The encoder on the back of a servo motor needs a housing that keeps out water jets and holds its 6 mm cable. Counted rearward from the bracket's face, which is a 61.8 mm square with cut-back corners, four tapped M3 bosses (6.2 mm across, 5 mm high) stand at ±26.5, ±14.5 mm, a gasket takes the first 1.6 mm, tie-screw heads rise 1.4 mm at ±15.3, ±25.6 mm, and the 48 mm main board with its socket reaches 32 mm. The cable comes in from above at 32 mm through a rubber bush, whose neck fits a 10 x 12 mm window in a 2 mm wall, and is held 21.5 mm above the axis by a saddle with two 2.2 mm screws 14 mm apart; a 4 mm hex key must pass along the corners at ±24.75 mm, the space ends at 57 mm and 70 mm of width, and 20,000 are made a year.

A box with columns, a window and a cable seat is one shot in a mould, and glass-filled PBT of V0 grade stays stiff when warm and does not feed a fire. The walls are about 2 mm thick and drafted by 0.75 degree.

The section follows the bracket, cut-back corners included, so the hex key still passes. Four columns run from the rear face down over the bosses and stand on them. They carry the screws' force, so the gasket is squeezed by a fixed amount and the walls are not bent. The screw heads sit in recesses 2.8 mm deep and, with their washers, stand 0.9 mm proud of the rear face.

On the inside of the rear wall two bosses and two ribs form a half-round cradle for the cable, in line with the window, with pilots for the saddle's screws. The lower rim is relieved by 0.6 mm over the tie screws' heads. A slide forms the window, which is flared outside to lead the bush in.

The part in CadQuery (millimetres):

```python
"""Encoder cover, built along Z from its rim to the rear, with Y up and the shaft's axis at x = y = 0.

The rim lies 1.6 behind the bracket's face. motor_l and the stations ("..._at") count from the motor's front flange face, and the bracket's face lies at 83 there.
"""

import math
import cadquery as cq

body_half, body_side, body_ear, body_knee = 30, 17, 19, (19.7, 22)
edge_r, root_r = 1, 3
bracket_at = 80
band_t = 3
lead_in = 0.5
m3_clear = 3.4
st_pilot = 1.9
pad_at = 88
cover_boss_d = 6.2
boss_d = 4.8
boss_l = 5.5
motor_l, cover_grow, cover_belly, cover_wall, cover_draft = 124.5, 1.3, 29.6, 2, 0.75
lip_l, lip_step, cover_edge_r, head_relief = 2.2, 0.15, 1, 0.6
recess_x, recess_y, recess_r, recess_depth = 21.5, 9, 4, 2.8
cover_screw_x, cover_screw_y, column_d = 26.5, 14.5, 8.6
gasket_gap = 1.6
cover_at = bracket_at + band_t + gasket_gap
bush_at = 115
bush_window = (10, 12)
bush_window_r = 3.8
cable_d = 6
clamp_y = 21.5
clamp_w = 6
clamp_screw_x = 7


def tan(angle):
    return math.tan(math.radians(angle))


def corners(x, y):
    return [(x, y), (-x, y), (-x, -y), (x, -y)]


cover_holes = corners(cover_screw_x, cover_screw_y)
clamp_holes = corners(clamp_screw_x, clamp_y)[:2]


def by_distance(wire):
    return sorted(wire.Vertices(), key=lambda v: v.Center().Length)


def outline(grow, belly=None, edge=None):
    """The body's section, moved out by grow; belly: the depth of a shallower bottom flat."""
    knee_x, knee_y = body_knee
    depth = belly - grow if belly else body_half
    belly_x = knee_x + (body_ear - knee_x) * (depth - knee_y) / (body_half - knee_y)
    quarter = [(body_half, body_side), body_knee, (body_ear, body_half)]
    half = quarter + [(-x, y) for x, y in reversed(quarter)]
    low = [(body_half, -body_side), (knee_x, -knee_y), (belly_x, -depth)]
    points = half + [(-x, y) for x, y in low] + low[::-1]
    wire = cq.Workplane().polyline(points).close().offset2D(grow, "intersection").val()
    wire = wire.fillet2D(edge or edge_r + grow / 2, by_distance(wire)[4:])
    wire = wire.fillet2D(root_r - grow, by_distance(wire)[:4])
    return cq.Sketch().face(wire)


def cones(points, z, r1, r2, height):
    cone = cq.Solid.makeCone(r1, r2, height)
    return cq.Workplane(origin=(0, 0, z)).pushPoints(points).eachpoint(lambda loc: cone.moved(loc))


cover_l = motor_l - cover_at


def cover_skin():
    lip = cq.Workplane().placeSketch(outline(cover_grow)).extrude(lip_l, taper=cover_draft)
    return (
        cq.Workplane()
        .placeSketch(outline(cover_grow - lip_step + lip_l * tan(cover_draft), cover_belly))
        .extrude(cover_l, taper=cover_draft)
        .faces(">Z")
        .edges()
        .fillet(cover_edge_r)
        .union(lip)
        .cut(screw_recesses(0))
    )


def screw_recesses(grow):
    """The four corners of the rear face that lie lower, for the screw heads."""
    size = body_half
    section = (
        cq.Sketch()
        .push(corners(recess_x + size / 2, recess_y + size / 2))
        .rect(size + 2 * grow, size + 2 * grow)
        .reset()
        .vertices()
        .fillet(recess_r + grow)
    )
    return (
        cq.Workplane(origin=(0, 0, cover_l - recess_depth - grow))
        .placeSketch(section)
        .extrude(recess_depth + grow, taper=-5)
    )


def cable_cradle():
    """On the cover's rear wall: two bosses, and two ribs between them on which the cable lies."""
    face, h = bush_at - cover_at, motor_l - cover_wall - bush_at
    bosses = (
        cq.Workplane(origin=(0, 0, face))
        .pushPoints(clamp_holes)
        .circle(boss_d / 2)
        .extrude(h, taper=-cover_draft)
    )
    ribs = (
        cq.Workplane(origin=(0, 0, face))
        .pushPoints([(0, clamp_y + side * 1.5) for side in (1, -1)])
        .rect(2 * clamp_screw_x, 1.1)
        .extrude(h, taper=-cover_draft)
    )
    cable = (
        cq.Workplane("XZ", origin=(0, clamp_y, face))
        .circle(cable_d / 2)
        .extrude(clamp_w / 2, both=True)
    )
    pilots = cones(clamp_holes, face, st_pilot / 2 + 0.03, st_pilot / 2 - 0.03, boss_l)
    return bosses.union(ribs).cut(cable).cut(pilots)


def cover_room():
    """All that the core forms: the room, the holes of the four screw columns, and the cable's cradle."""
    inside, floor, socket = cover_grow - cover_wall, cover_l - recess_depth, pad_at - cover_at
    section = (
        outline(inside, cover_belly - cover_wall, edge=1.2)
        .push(cover_holes)
        .circle(column_d / 2, mode="s")
        .reset()
        .clean()
    )
    # clears the heads of the lower tie screws
    mouth = (
        outline(inside, edge=1.2)
        .push([(0, -body_half)])
        .rect(2 * body_knee[0], 2 * body_half, mode="i")
        .reset()
    )
    return (
        cq.Workplane()
        .placeSketch(section)
        .extrude(cover_l - cover_wall, taper=cover_draft)
        .union(cq.Workplane().placeSketch(mouth).extrude(head_relief, taper=cover_draft))
        .cut(screw_recesses(cover_wall))
        .union(cones(cover_holes, 0, cover_boss_d / 2 + 0.15, cover_boss_d / 2 + 0.05, socket))
        .union(cones(cover_holes, socket, m3_clear / 2 + 0.35, m3_clear / 2, floor - socket))
        .cut(cable_cradle())
    )


bush_seat = cover_grow - lip_step + body_half - (bush_at - cover_at - lip_l) * tan(cover_draft)


def cover_window():
    throat = (
        cq.Sketch()
        .push([(bush_at - cover_at, 0)])
        .rect(*bush_window)
        .reset()
        .vertices()
        .fillet(bush_window_r)
    )
    plane = cq.Workplane("ZX", origin=(0, bush_seat - lead_in, 0))
    return (
        plane.placeSketch(throat)
        .extrude(-cover_wall)
        .union(plane.placeSketch(throat).extrude(1 + lead_in, taper=-30))
    )


def make_encoder_cover():
    return cover_skin().cut(cover_room()).cut(cover_window())


result = make_encoder_cover()
```
